- The last piece of a robot's wrist: it joins the reducer's output to whatever tool is fitted.
- Tool side: ISO 9409-1-50-4-M6, which means a Ø63 h8 rim, a Ø31.5 H7 recess, four M6 on a 50 mm circle and a 6 H7 pin hole on the same circle. Tool spigots reach 4 mm into the recess.
- Reducer side: Ø44 output, standing 3 mm proud of its fixed case, with six M5 threads on a 22 mm circle and, midway between two of them, a hole for a 3 mm dowel at a radius of 18.5 mm. The dowel is pressed into the flange and slides into the output. The tool's face lies 14 mm in front of the output's.
- Zero mark: a notch in the back of the rim, a quarter turn from the tool's pin hole, lines up with one on the wrist's hand when the joint is at zero.
- Load: 20 kg centred 100 mm in front; peak torque 44 N m.
- Tools are changed often. Water jets.
- 1,000 a year.

The six M5 screws fit inside the tool recess: their heads reach Ø30.5 of its 31.5. I make the recess 10 mm deep, so 5 mm stay free above the heads for the tool's 4 mm spigot. That leaves a 4 mm web under them.

The web settles the material. Tightened to about 10 kN, each head presses on 33 mm² with 300 MPa, which would crush 6061 aluminium. C45 bears it, and its M6 threads and fits last through many tool changes. Friction under six such screws holds about 80 N m, against a peak of 44.

At the back the rim reaches 2 mm over the Ø44 output, which centres the flange, and still runs 1 mm clear of the case. The M6 threads are 9 mm deep, one and a half diameters.

It's turned from bar, then drilled, tapped and reamed, and nickel plated against rust, chemically, since that coats the inside of small holes evenly too. About 0.01 mm of nickel takes 0.02 off a hole's diameter, more than the whole 0.012 tolerance of the 6 H7, and adds 0.02 to the rim's, nearly half of its h8. So the holes with fits are cut that much larger and the rim that much smaller, and they come to size with the plating on.

The model, in build123d:

```python
"""Tool flange. z runs along its axis toward the tool, from the wrist's centre: the reducer's output face is at z = 81 and the tool's face at z = 95."""

import math
from typing import NamedTuple
from build123d import *

class Holes(NamedTuple):
    """A pattern of holes under a face. kind: through, blind, reamed or tapped, the last two blind or through; sink: a counterbore's diameter and depth; fine: the pitch, if it isn't the coarse one."""
    face: Plane
    at: list
    d: float
    depth: float
    kind: str = "through"
    sink: tuple = ()
    fine: float = 0

    @property
    def pitch(self):
        return self.fine or PITCH[self.d]


class Mark(NamedTuple):
    """A V notch along the x of a face. Each joint has one on either side, and they line up at its zero."""
    face: Plane
    length: float


def polar(r, angle):
    return r * math.cos(math.radians(angle)), r * math.sin(math.radians(angle))


def circle_of(count, pcd, first=0):
    return [polar(pcd / 2, first + k * 360 / count) for k in range(count)]


def facing(way, x=0, y=0, z=0, spin=0):
    """A face at (x, y, z) that looks along an axis. Its own x is the link's x, or y on faces that look along x."""
    normal = [float(way[0] + "1") * (way[1] == axis) for axis in "XYZ"]
    return Plane(Plane((x, y, z), (0, 1, 0) if way[1] == "X" else (1, 0, 0), normal).location * Rot(0, 0, spin))


def dowel_holes(face, points, d, pressed=True):
    """Each takes half of a dowel that is two diameters long. It is pressed into one piece, and slides into the other."""
    return Holes(face, points, d - PRESS * pressed, d + 0.5, "reamed")


def zero_mark(face, r, angle, length):
    return Mark(Plane(face.location * Rot(0, 0, angle) * Pos(r, 0, 0)), length)


FLANGE_X = 95
PITCH = {3: 0.5, 4: 0.7, 5: 0.8, 6: 1, 8: 1.25, 10: 1.5, 12: 1.75, 16: 2}
CLEAR = {3: 3.4, 4: 4.5, 5: 5.5, 6: 6.6, 8: 9, 10: 11, 12: 13.5, 16: 18}
DRILL_POINT = 140
SLIP = 0.03  # a pilot is this much under its seat
PRESS = 0.02  # a pressed pin is this much over its hole
MARK_DEPTH = 2


class Reducer(NamedTuple):
    """From the output face at z = 0 toward the input at +z."""
    out: float  # the output's pilot
    bore: float
    body: float  # the case's pilots, in front of its flange and behind it
    back: float
    flange: float
    z: tuple  # case's front, flange's front and back, case's back
    case_ring: list
    case_screw: int
    out_ring: list
    out_screw: int
    out_depth: float
    ratio: float
    pin: int  # one dowel clocks the case, and one the output
    case_pin: tuple
    out_pin: tuple
    grease: tuple = ()  # a grease hole in the output's face; this unit has none


TWIST_UNIT = Reducer(44, 0, 62, 62, 79, (3, 11, 19, 36), circle_of(6, 71, 30), 4, circle_of(6, 22), 5, 10, 50, 3, polar(71 / 2, 180), polar(18.5, 90))
TWIST_OUT_X = 81
TOOL_RING, TOOL_PIN = circle_of(4, 50, 45), [(0, 25)]  # ISO 9409-1-50-4-M6
TOOL_RIM, TOOL_RECESS = 63, 31.5
TOOL_FLANGE = [(0, TWIST_OUT_X), (TWIST_UNIT.out / 2, TWIST_OUT_X), (TWIST_UNIT.out / 2, TWIST_OUT_X - 2, -0.3), ((TOOL_RIM - SLIP) / 2, TWIST_OUT_X - 2, -0.5), ((TOOL_RIM - SLIP) / 2, FLANGE_X, -0.5),
               (TOOL_RECESS / 2, FLANGE_X, -0.5), (TOOL_RECESS / 2, FLANGE_X - 10), (0, FLANGE_X - 10)]
FLANGE_FACE = facing("+Z", z=FLANGE_X)
FLANGE_HOLES = [Holes(FLANGE_FACE.offset(-10), TWIST_UNIT.out_ring, CLEAR[TWIST_UNIT.out_screw], FLANGE_X - 10 - TWIST_OUT_X), Holes(FLANGE_FACE, TOOL_RING, 6, 9, "tapped"), Holes(FLANGE_FACE, TOOL_PIN, 6, 8, "reamed")]
FLANGE_PIN = dowel_holes(facing("-Z", z=TWIST_OUT_X), [TWIST_UNIT.out_pin], TWIST_UNIT.pin)
FLANGE_MARK = zero_mark(facing("-Z", z=TWIST_OUT_X - 2), TOOL_RIM / 2 - 1, 0, 4)


def half_section(profile):
    """The face of (r, z) points; a third number rounds that corner, or chamfers it if negative."""
    with BuildSketch() as sketch:
        Polygon(*[p[:2] for p in profile], align=None)
        for r, z, size in (p for p in profile if len(p) > 2):
            corner = sketch.vertices().sort_by_distance((r, z))[0]
            fillet(corner, size) if size > 0 else chamfer(corner, -size)
    return sketch.face()


def turned(profile, face=Plane.XY, mode=Mode.ADD):
    """Revolves a half section about the face's z."""
    revolve(face.location * Plane.XZ.location * half_section(profile), Axis(face.origin, face.z_dir), mode=mode)


def drilled_depth(holes):
    """How deep the full diameter of the drill goes."""
    return holes.depth + (2 if "through" in holes.kind else 3 * holes.pitch if holes.kind == "tapped" else holes.kind == "reamed")


def drill(*patterns):
    for holes in patterns:
        r, deep = holes.d / 2, drilled_depth(holes)
        core = r - (holes.pitch / 2 if holes.kind == "tapped" else 0.1 * (holes.kind == "reamed"))
        mouth = [(holes.sink[0] / 2, 1), (holes.sink[0] / 2, -holes.sink[1]), (r, -holes.sink[1])] if holes.sink else [(r, 1)]
        floor = [(r, -holes.depth), (core, -holes.depth)] if core < r else []
        point = core / math.tan(math.radians(DRILL_POINT / 2))
        tool = Solid.revolve(Plane.XZ * half_section([(0, 1), *mouth, *floor, (core, -deep), (0, -deep - point)]), 360, Axis.Z)
        add([tool.moved(spot) for spot in spots(holes.face, holes.at)], mode=Mode.SUBTRACT)


def notch(*marks):
    for mark in marks:
        with BuildSketch(mark.face.offset(-MARK_DEPTH)) as floor:
            SlotCenterToCenter(mark.length, 0.2)
        extrude(floor.sketch, MARK_DEPTH + 3, taper=-45, mode=Mode.SUBTRACT)


def spots(face, points, lift=0):
    return [face.location * Pos(x, y, lift) for x, y in points]


with BuildPart() as flange:
    turned(TOOL_FLANGE)
    drill(*FLANGE_HOLES, FLANGE_PIN)
    notch(FLANGE_MARK)

result = flange.part
```
